- Makes a scooter's front wheel visible from the side at night, with one on each side of the wheel.
- Seat: the flat, powder-coated outer face of the rim's flange, from 162.2 to 174.4 mm across, centred on the axis. Both edges of the flat run into rounded corners.
- The tyre's sidewall begins at 177 mm across and moves a little under load.
- At least 20 cm² of reflecting face on each side.
- No load but its own weight in the spinning wheel; rain, salt, grit and washing.
- 400,000 a year, for 200,000 wheels.

Nothing pulls on this piece, so self-adhesive reflective PET film, 0.3 mm thick, is enough. It needs no holes or clips in the rim.

The ring is 172.4 mm outside and 163.4 mm inside, a band 4.5 mm wide. That gives π × 167.9 × 4.5 = 2,374 mm², or 23.7 cm², above the 20 cm² asked. It leaves 1 mm of flat outside the band and 0.6 mm inside it, so a ring stuck on slightly off centre still lies flat; an edge over a rounded corner would lift and let water in.

A steel-rule die cuts the plain ring in one stroke, and the same piece fits both sides.

CAD program (FreeCAD, mm):

```python
"""Reflective ring."""

import FreeCAD as App
import Part
from FreeCAD import Vector

FILM_R, FILM_W, FILM_T = 86.2, 4.5, 0.3
outside = 2 * FILM_R
inside = 2 * (FILM_R - FILM_W)
height = FILM_T

result = Part.makeCylinder(outside / 2, height).cut(
    Part.makeCylinder(inside / 2, height)
)
Part.show(result)
```
